Wanted: a support that carries circuit boards above an open ABS trough in an ionizing bar. Five go into each bar, 15,000 a year.

The trough's two rims are 1.5 mm thick. Their outer faces lie at y = −6.5 and y = +10.5. Both rims have a notch 12 mm wide and 1.2 mm deep; call the notch floor z = 0. Resin will later fill the trough up to z = −0.8, over parts at high voltage, so nothing may reach into it.

Three of the five take a board at y = −6.5 and another at y = +5.5; the other two take only a plastic ear at y = +5.5. All are 1.6 mm thick and are held by 2.2 × 6.5 mm tapping screws on a common axis at z = 7.7, one for each board or ear. Plugging in the bar's cable pushes one board along the trough with about 30 N, shared by three supports. The plastic must be V-0.

The support bridges a trough and takes a screw from each side, so it becomes a small beam with a tube on top. I mould it in ABS V0 and cement it into the notches of the ABS trough. The mould parts on the plane y = 0, with 0.6° of draft each way.

The foot is 12 mm wide and 1.5 mm thick and fills both notches. A tongue under it fits between the trough's walls with 0.1 mm at each end, which locates the post crosswise. It dips only 0.6 mm and so stays clear of the resin.

The tube is 5.2 mm in diameter and 12 mm long, with a 1.7 mm pilot hole right through. Each screw enters by 4.9 mm, so their tips stay about 2 mm apart.

A web 2.4 mm thick joins tube and foot. The cable's 10 N acts 6.3 mm above the foot: 63 N mm on 12 × 2.4² / 6 = 11.5 mm³, or 5.5 MPa.

The model, in CadQuery:

```python
"""Post. Lies in notches of the trough's rims and takes a screw from each side; z = 0 on the notches' floor."""

import math

import cadquery as cq

WALL = 2
BORE_DRAFT = 0.6
BOND = 0.05
RIB = 1.5
TROUGH_FRONT = 6.5
TROUGH_BACK = 10.5
TROUGH_WALL = 1.5
RIM_Z = 43.5
BOARD_PILOT_D = 1.7
CONTROL_Y = 5.5
POST_Z, POST_D, POST_FOOT, POST_NOTCH = 50, 5.2, 12, 1.2  # each foot lies in a notch of the trough's rims

high = POST_Z - RIM_Z + POST_NOTCH


def half(plane, rim, board):
    foot = (
        cq.Workplane(plane)
        .center(0, RIB / 2 - BOND)
        .rect(POST_FOOT, RIB)
        .extrude(rim, taper=BORE_DRAFT)
    )
    tongue = (
        cq.Workplane(plane)
        .rect(POST_FOOT - WALL, POST_NOTCH)
        .extrude(rim - TROUGH_WALL - 2 * BOND, taper=BORE_DRAFT)
    )
    x = (WALL + 0.4) / 2
    neck = high - math.sqrt((POST_D / 2) ** 2 - x**2)
    upright = (
        cq.Workplane(plane)
        .moveTo(-x, RIB / 2)
        .lineTo(x, RIB / 2)
        .lineTo(x, neck)
        .threePointArc((0, high + POST_D / 2), (-x, neck))
        .close()
        .extrude(board, taper=BORE_DRAFT)
    )
    return foot.union(tongue).union(upright)


front = half(cq.Plane.named("XZ"), TROUGH_FRONT, TROUGH_FRONT)
back = half(cq.Plane((0, 0, 0), (-1, 0, 0), (0, 1, 0)), TROUGH_BACK, CONTROL_Y)
pilot = (
    cq.Workplane("XZ")
    .center(0, high)
    .circle(BOARD_PILOT_D / 2)
    .extrude(TROUGH_BACK, both=True)
)

result = front.union(back).cut(pilot)
```
